The outer half shell of a toy dinosaur's left leg and foot hides a wheel drive and carries part of a 750 g robot; 50,000 are needed a year. Measure outward from the seam, up from the floor, and ahead of or behind the hip axis. The inner half brings 2.6 x 10 mm screws at (55 ahead, 11 up), (26 behind, 11), (43 ahead, 72), (22 behind, 92) and (5 behind, 109); the first also clamps a 1.8 mm tab of the toe claws. The wells for these screws end 3.5, 7, 7, 4 and 7 mm outward, in that order. A 34 x 6 mm tyre turns 3 mm behind the hip, 17 mm up, and its 6 mm hub stub reaches from 4 to 8 mm outward. The gear case's floor lies 5 mm inside the seam; its motor, 34.5 mm ahead and 17 mm up, reaches 23 mm outward with its terminals. Round lenses decorate hip (31 mm, 78 up) and ankle (18.5 mm, 13 behind, 30 up). It gets dropped on hard floors.

A shell with this much relief, at this volume, is moulded: ABS for toughness in a fall, 1.8 mm thick, parted on the flat seam so that everything draws one way.

The motor sets the width. Its terminals reach 23 mm outward, so the foot's side stands 28.5 mm out at the sole, which leaves room for leads inside the wall.

Five bosses, 5 mm across, take the screws; the one at the toes ends 5.3 mm outward, 1.8 mm from its well, so that the two clamp the tab. The tab's slot is 5.9 mm deep but spares this boss: cut back with the rim, the boss would end 2.4 mm from the well and leave the 1.8 mm tab 0.6 mm loose. The tab slides in while the halves are still loose, before the screws draw them together. A tube with a 6.2 mm bore gives the wheel's stub a second bearing. A 1.5 mm rib reaches 5 mm across the seam and holds the gear case in its seat, so the case needs no screws to the leg.

The sole clears the floor by 2 mm, and a slot 25 mm long lets the tyre through. Both lenses sit in 3 mm deep recesses inside raised rings.

CAD program (CadQuery, mm):

```python
"""Left outer leg."""

import math
import cadquery as cq

HIP = (0, 78)  # y, z
WALL = 1.8
DRAFT = 1  # degrees
GROOVE = (0.8, 0.5)  # width and depth of a panel line
THIGH = ([  # the halves of a leg part on a plane
    [(0, -44, 30), (0, -56, 72), (0, -52, 89), (0, -38, 105), (0, -15, 118), (0, 12, 124), (0, 22, 119), (0, 16, 98), (0, -6, 56), (0, -20, 30)],
    [(9, -43.7, 30.3), (9, -55.5, 72), (9, -51.5, 89), (9, -37.5, 104.5), (9, -15, 117.5), (9, 12, 123.5), (9, 21, 118.5), (9, 15.5, 98), (9, -6.5, 56), (9, -20.3, 30.3)],
    [(17, -41, 31), (17, -53, 73), (17, -48, 87), (17, -34, 102), (17, -13, 114), (17, 11, 119), (17, 18, 117), (17, 14, 99), (17, -8, 57), (17, -22, 31)],
    [(22, -36, 32), (22, -48, 73), (22, -43, 86), (22, -31, 98), (22, -12, 107), (22, 9, 111), (22, 14, 110), (22, 11, 100), (22, -11, 58), (22, -25, 32)],
], (1, 5, 6, 7, 8, 9))
SHIN = ([
    [(0, -30, 26), (0, -20, 100), (0, 18, 114), (0, 32, 97), (0, 35, 77), (0, 28, 55), (0, 21, 42), (0, 21, 26)],
    [(12, -29.5, 26.5), (12, -19.5, 99.5), (12, 18, 113.5), (12, 31.5, 97), (12, 34.5, 77), (12, 27.5, 55), (12, 20.5, 42), (12, 20.5, 26.5)],
    [(18, -28, 27), (18, -18, 98), (18, 15, 108), (18, 27, 94), (18, 29, 77), (18, 23, 56), (18, 17, 42), (18, 17, 27)],
], (1, 2, 5, 6, 7))
SOLE = 2  # the soles clear the floor
FOOT = ([
    [(0, -65, SOLE), (28.5, -64, SOLE + 0.4), (27.5, -48, 35.5), (0, -48.5, 36.5)],
    [(0, -29, SOLE), (28.5, -29, SOLE + 0.4), (27, -17, 38.5), (0, -17, 39.5)],
    [(0, 0, SOLE), (26.5, 0, SOLE + 0.4), (25.5, -6, 33), (0, -6, 34)],
    [(0, 40, SOLE), (24, 39, SOLE + 0.4), (23, 23, 31), (0, 24, 32)],
], (1, 2, 3))
INSTEP = ([
    [(0, -69, SOLE + 0.5), (25, -68.5, SOLE + 0.9), (24, -54.5, 30), (0, -55, 31)],
    [(0, -56, SOLE + 0.5), (28, -55.5, SOLE + 0.9), (27, -41.5, 31), (0, -42, 32)],
], (1, 2, 3))
ANKLE, ANKLE_X, HIP_X = (13, 30), 23, 26


def solve(rows):
    """The solution of linear equations; each row ends in its right side, a number or a Vector."""
    rows = [list(row) for row in rows]
    for i in range(len(rows)):
        rows[i] = [v * (1 / rows[i][i]) for v in rows[i]]
        rows = [row if k == i else [v - p * row[i] for v, p in zip(row, rows[i])] for k, row in enumerate(rows)]
    return [row[-1] for row in rows]


def handles(points):
    """Bezier handles of the curve that runs through the points."""
    n = len(points) - 1
    return solve([*(math.comb(n, j) * (i / n) ** j * (1 - i / n) ** (n - j) for j in range(n + 1)), p] for i, p in enumerate(points))


def patches(net, columns):
    """The ruled patches between the creases of a net, each as the net's rows and columns that it covers, and its curves along the rows."""
    count = len(net[0])
    across = [0, *columns, count]
    for i in range(len(net) - 1):
        for j0, j1 in zip(across, across[1:]):
            rows, cols = (i, i + 1), [j % count for j in range(j0, j1 + 1)]
            yield rows, cols, [cq.Edge.makeBezier(handles([net[k][j] for j in cols])) for k in rows]


def flat(points):
    """A flat polygonal face."""
    return cq.Face.makeFromWires(cq.Wire.makePolygon(points, close=True))


def enclosed(faces):
    """The solid within the faces."""
    return cq.Workplane(obj=cq.Solid.makeSolid(cq.Shell.makeShell(faces)))


def sculpt(form, wall=0.0):
    """The solid of a form, with flat ends."""
    rings, columns = form
    net = [[cq.Vector(p) for p in ring] for ring in rings]
    middles = [sum(ring, cq.Vector()) * (1 / len(ring)) for ring in net]
    turns = [sum((a.cross(b) for a, b in zip(ring, ring[1:] + ring[:1])), cq.Vector()).normalized() for ring in net]
    way = math.copysign(1, turns[0].dot(middles[1] - middles[0]))
    pushes = {(i, j): [(cq.Vector(1, 0, 0), 0, 1e8)] * (p.x == 0) for i, ring in enumerate(net) for j, p in enumerate(ring)}
    for rows, cols, curves in patches(net, columns):
        if any(net[i][j].x for i in rows for j in cols):
            for i, curve in zip(rows, curves):
                for b, j in enumerate(cols):
                    along = curve.tangentAt(b / (len(cols) - 1), mode="parameter")
                    normal = along.cross(net[rows[1]][j] - net[rows[0]][j]).normalized()
                    pushes[i, j].append((normal * way, -wall, 1))
    for end, out in ((0, -way), (-1, way)):
        normal, stays = turns[end] * out, not any(p.x for p in net[end])
        for j, p in enumerate(net[end]):
            pushes[end % len(net), j].append((normal, (middles[end] - p).dot(normal) - wall * (not stays), 1e8))
    for (i, j), push in pushes.items():
        push = [(n.toTuple(), d, w) for n, d, w in push]
        sums = [[sum(w * n[r] * n[c] for n, _, w in push) + 0.01 * (r == c) for c in range(3)] + [sum(w * n[r] * d for n, d, w in push)] for r in range(3)]
        moved = net[i][j] + cq.Vector(*solve(sums))
        net[i][j] = cq.Vector(moved.x * (net[i][j].x != 0), moved.y, moved.z)
    faces, rims = [], ([], [])
    for rows, cols, curves in patches(net, columns):
        if any(net[i][j].x for i in rows for j in cols):
            faces.append(cq.Face.makeRuledSurface(*curves))
        else:
            (i, k), a, b = rows, cols[0], cols[-1]
            faces.append(flat([net[i][a], net[i][b], net[k][b], net[k][a]]))
        if rows[0] == 0:
            rims[0].append(curves[0])
        if rows[1] == len(net) - 1:
            rims[1].append(curves[1])
    return enclosed(faces + [cq.Face.makeFromWires(cq.Wire.assembleEdges(rim)) for rim in rims])


def grown(outline, by):
    """A polygon with every side moved outward."""
    points = [cq.Vector(p) for p in outline]
    sides = list(zip(points, points[1:] + points[:1]))
    turn = math.copysign(1, sum(a.cross(b).z for a, b in sides))
    normals = [(b - a).normalized().cross(cq.Vector(0, 0, turn)) for a, b in sides]
    return [p + (a + b) * (by / (1 + a.dot(b))) for p, a, b in zip(points, normals[-1:] + normals, normals)]


def prism(outline, x, depth, draft=0.0):
    """A polygon of (y, z) drawn out from x (backward if depth is negative); it shrinks by its draft."""
    near = [cq.Vector(x, p.x, p.y) for p in grown(outline, 0)]
    far = [cq.Vector(x + depth, p.x, p.y) for p in grown(outline, -abs(depth) * math.tan(math.radians(draft)))]
    sides = [[a, b, d, c] for a, b, c, d in zip(near, near[1:] + near[:1], far, far[1:] + far[:1])]
    return enclosed([flat(loop) for loop in (near, far, *sides)])


def slab(y0, y1, z0, z1, x, depth, draft=0.0):
    """A rectangle drawn out from x."""
    return prism([(y0, z0), (y1, z0), (y1, z1), (y0, z1)], x, depth, draft)


def turned(profile, at):
    """A profile of (radius, x) revolved about the line along x through at."""
    return cq.Workplane("XY", origin=(0, *at)).polyline([(h, r) for r, h in profile]).close().revolve(360, (0, 0, 0), (1, 0, 0))


def post(d, start, end, at, draft=0.0):
    """A round post or hole, d across at start; toward end it narrows by its draft."""
    return turned([(0, start), (d / 2, start), (d / 2 - abs(end - start) * math.tan(math.radians(draft)), end), (0, end)], at)


def polar(centre, r, angle):
    return centre[0] + r * math.cos(math.radians(angle)), centre[1] + r * math.sin(math.radians(angle))


PILOT = 2.1
HUB_Z = (-9, -2)  # where a wheel or cam sits on the axle
BOSS = 5
REACH, LUG = 7, 1.8  # usual reach; the tab of a trim piece, clamped between well and boss
DRIVE_X = 5  # a gear case that lies across the robot has its motor's seat this far from the parting plane


def boss(at, top, d=BOSS, pilot=PILOT):
    """A boss along x that starts at top, cored down to the wall."""
    lean = 45 * math.tan(math.radians(0.6))
    return turned([(pilot / 2 + 0.04, top), (d / 2, top), (d / 2 + lean, top + 45), (pilot / 2 + 0.04 - lean, top + 45)], at)


def rib(a, b, top, thick=1.1, depth=45):
    """A rib from a to b in (y, z) that ends at x = top and thickens toward the wall."""
    a, b = cq.Vector(a), cq.Vector(b)
    across = cq.Vector(0, 0, thick / 2).cross((b - a).normalized())
    return prism([a + across, b + across, b - across, a - across], top, depth, -0.6)


def notch(y0, y1, z0, z1, depth):
    """An opening in a half shell's rim, depth into it."""
    return slab(y0, y1, z0, z1, depth, -depth - 1, -DRAFT)


def keeper(at, u, v0, v1, thick=1.1, depth=50):
    """A rib of this half that holds the gear case in its cradle in the other half."""
    return rib((at[0] - u, at[1] + v0), (at[0] - u, at[1] + v1), 0.03 - DRIVE_X, thick, depth)


HIP_LENS = 31
SMALL_LENS = 18.5
SEAT = 3  # depth of a lens's seat


def ring(at, base, face, x, inset):
    """The raised ring round a lens, its face at x."""
    return turned([(0, 0), (base / 2 + 0.7 - inset, 0), (base / 2 - inset, x - 3 - inset / 2), (face / 2 - inset / 2, x - inset), (0, x - inset)], at)


def seat(at, lens, x, inset):
    """The recess for a lens."""
    recess = post(lens + 0.25 + 2 * inset, x - SEAT - inset, 60, at, -1.5)
    if inset:
        return recess
    length = lens / 2 - 3
    spokes = (  # a hub and spokes show through the lens
        cq.Workplane("YZ", origin=(x - SEAT - 1, *at))
        .polarArray(length / 2, 90, 360, 3)
        .box(length, 1.2, 1.8, centered=(True, True, False))
    )
    return recess.cut(spokes).cut(post(lens / 3.5, 0, x - SEAT + 1.2, at))


def rivet(x, y, z):
    """A small dome on a face that looks toward +x."""
    return turned([(0, x - 1), (1.9, x - 1), (1.7, x + 0.3), (1.1, x + 0.9), (0, x + 1.1)], (y, z))


TYRE_D = 34
DRIVE = (3, TYRE_D / 2)  # the drive wheel's axle
TOE_SCREW, TOE_REACH = (-55, 11), 3.5  # it stands before the gear case
LEG_SCREWS = {TOE_SCREW: TOE_REACH, (26, 11): REACH, (-43, 72): REACH, (22, 92): 4, (5, 109): REACH}
THIGH_RIVETS = [(-38, 82), (-44, 78), (-38, 76)]
ANKLE_NOTCH = [(-8, 42), (1, 12), (21, 13), (31, 42)]
FOOT_DENT = [(-12, 28), (-17, 20), (-9, 20)]
TOE_SLOT = [(-72, 5.9), (-45, 5.9), (-45, 32.8), (-49.5, 34.4), (-49.5, 37), (-72, 37)]
WHEEL_SLOT = (4.8, 12.5)  # half width, half length
STUB_D = 6
ANKLE_BAND = [(-60, 26), (-60, 46), (-25, 42), (-12, 48), (0, 48), (0, 26)]  # the thigh's plate ends above it
KNEE_PAD = [(-49.5, 45), (-51.9, 53), (-49.5, 55), (-46.5, 45)]
SHIN_RIVETS = [(26, 85), (26, 79)]
SHIN_ARC, SHIN_SLOT = (26.5, 42, 40), [(-3, 57), (-7.5, 49), (-6.6, 48.5), (-2.1, 56.5)]  # grooves; the arc's radius about the hip, middle and span
HEEL_STEP = [(27, 0), (27, SOLE + 1.6), (45, SOLE + 1.6), (45, 0)]
HEEL_LINE = [(17.6, 14), (20.4, 1), (21.2, 1), (18.4, 14)]


def thigh(inset):
    band = prism(grown(ANKLE_BAND, inset), -1, 30, -0.6).cut(sculpt(THIGH, inset + 1))
    return sculpt(THIGH, inset).cut(band)


def shin(inset):
    plate = sculpt(SHIN, inset)
    if not inset:
        radius, middle, span = SHIN_ARC
        inner, outer = radius - 0.8, radius + 0.8
        start, end = middle - span / 2, middle + span / 2
        arc = (
            cq.Workplane("YZ", origin=(18 - GROOVE[1], *HIP))
            .moveTo(*polar((0, 0), inner, start))
            .lineTo(*polar((0, 0), outer, start))
            .threePointArc(polar((0, 0), outer, middle), polar((0, 0), outer, end))
            .lineTo(*polar((0, 0), inner, end))
            .threePointArc(polar((0, 0), inner, middle), polar((0, 0), inner, start))
            .close()
            .extrude(1)
            .edges("|X")
            .fillet(0.7)
        )
        plate = plate.cut(arc).cut(prism(SHIN_SLOT, 18 - GROOVE[1], 1))
        for at in SHIN_RIVETS:
            plate = plate.union(rivet(18, *at))
    return plate


def leg_body(inset=0.0):
    """The outer half of a leg, solid, on +x."""
    floor = 19.5
    leg = (
        thigh(inset)
        .union(shin(inset))
        .union(sculpt(FOOT, inset))
        .union(sculpt(INSTEP, inset))
        .cut(prism(grown(ANKLE_NOTCH, inset), floor - inset, 12, -3))
        .cut(prism(grown(HEEL_STEP, inset), -1, 30, -DRAFT))
        .union(ring(ANKLE, 27, 23, ANKLE_X, inset))
        .union(ring(HIP, 43, 37, HIP_X, inset))
        .cut(seat(HIP, HIP_LENS, HIP_X, inset))
        .cut(seat(ANKLE, SMALL_LENS, ANKLE_X, inset))
        .cut(prism(grown(FOOT_DENT, inset / 2), 25.9 - inset, 5, -10))
    )
    if not inset:
        leg = leg.union(prism(KNEE_PAD, 0, 6, 3))
        leg = leg.union(slab(ANKLE[0] - 7, ANKLE[0] - 1, 12, 19, floor - 0.5, 2.5, 15))  # piston under the ankle
        for at in THIGH_RIVETS:
            leg = leg.union(rivet(22, *at))
        for turn in (30, 150):  # two spots show through the hip's lens
            leg = leg.cut(post(4.4, HIP_X - SEAT - 0.5, HIP_X, polar(HIP, 12, turn)))
        leg = leg.cut(prism(HEEL_LINE, 23, 5).cut(sculpt(FOOT, GROOVE[1])))
    return leg


def leg_outer():
    start, r = 0.6 - DRIVE_X - HUB_Z[0], STUB_D / 2 + 0.1
    bearing = turned([(r + 0.5, start), (r + 1.5, start), (r + 1.9, start + 36), (r - 0.36, start + 36), (r + 0.02, start + 0.6)], DRIVE)
    room = leg_body(WALL).cut(keeper(DRIVE, 21, -15, 11, 1.5)).cut(bearing)
    for at, reach in LEG_SCREWS.items():
        room = room.cut(boss(at, reach + LUG * (at == TOE_SCREW)))

    # where the wheel and the toes' tab pass through the rim
    wheel = notch(DRIVE[0] - WHEEL_SLOT[1], DRIVE[0] + WHEEL_SLOT[1], 0, SOLE + 2.6, WHEEL_SLOT[0])
    spared = post(BOSS + 1, TOE_REACH, 9, TOE_SCREW)  # the toes' boss keeps its full length, to clamp the tab
    toes = prism(TOE_SLOT, TOE_REACH + LUG + 0.6, -8, -DRAFT).cut(spared)

    return (
        leg_body()
        .cut(room)
        .union(keeper(DRIVE, 21, -11, 11, 1.5, DRIVE_X - 0.03))
        .cut(wheel)
        .cut(toes)
    )


result = leg_outer()
```
